A star camera for satellites needs a housing that keeps its lens and sensor in line through launch, at 10 g, and in vacuum. The sensor head is a disc 41.9 mm across and 14 high; the objective is 34 mm across and 30 long, and its rear must lie level with the head's front. The camera stands on a seat with four M3 threads on a 43 mm square. A sunshade of 0.18 kg, vanes included, slips over the far end with a 50 mm bore, 12 mm deep, and is held there by two set screws. A cable socket with a 5.9 mm spigot must enter from the side, below the head. A wrap 76 mm across goes round camera and shade from 16 mm above the seat, and leaves the socket free. Twenty-four a year.

One turned piece of 6061 keeps every seat on one axis. From below, a 42 mm bore runs 28 mm deep to a shoulder; the head is bonded against it. From above, a 34.1 mm bore takes the objective down to the same plane, so the two meet without adjustment parts; the objective is bonded in too.

The head fills only the upper 14 mm of its bore. The room beneath is for the cable, and a 6 mm side hole at 9.5 mm takes the socket.

The foot is a flange of 70 mm, 4 thick, below the wrap and no wider, with four 3.4 holes. Above it the body is 51.9 mm across, which leaves room for the screw heads. The last 12 mm step down to 49.94, so that the shade slides on and stops on a shoulder. The shade's 18 N at launch hardly loads a 5 mm wall. The objective's end is turned first, then the flange and the head's seat; black anodising follows.

CAD program (CadQuery, mm):

```python
"""Tracker body."""

import cadquery as cq

CLEAR = {2: 2.4, 2.5: 2.9, 3: 3.4, 4: 4.5, 5: 5.5, 6: 6.6}  # clearance holes
TRACKER_FLANGE, TRACKER_BOLT, TRACKER_NECK, TRACKER_BODY_L, BAFFLE_Z = 4, 43, 50, 58, 46

TRACKER_SOCKET_Z = 9.5


def make_tracker_body():
    """Holds the sensor head from below and the objective from above"""
    neck = TRACKER_NECK / 2 - 0.03
    body = (
        cq.Workplane("XZ")
        .polyline([
            (21, 0.4),
            (21.4, 0),
            (35, 0),
            (35, TRACKER_FLANGE),
            (neck + 1, TRACKER_FLANGE),
            (neck + 1, BAFFLE_Z),
            (neck, BAFFLE_Z),
            (neck, TRACKER_BODY_L - 0.5),
            (neck - 0.5, TRACKER_BODY_L),
            (17.05 + 0.4, TRACKER_BODY_L),
            (17.05, TRACKER_BODY_L - 0.4),
            (17.05, 28),
            (21, 28),
        ])
        .close()
        .revolve(360, (0, 0, 0), (0, 1, 0))
    )
    bolts = (
        cq.Workplane("XY")
        .rarray(TRACKER_BOLT, TRACKER_BOLT, 2, 2)
        .circle(CLEAR[3] / 2)
        .extrude(TRACKER_BODY_L)
    )
    socket = (
        cq.Workplane("XZ", origin=(0, neck + 1, TRACKER_SOCKET_Z))
        .circle(6 / 2)
        .extrude(6)
    )
    return body.cut(bolts).cut(socket)


result = make_tracker_body()
```
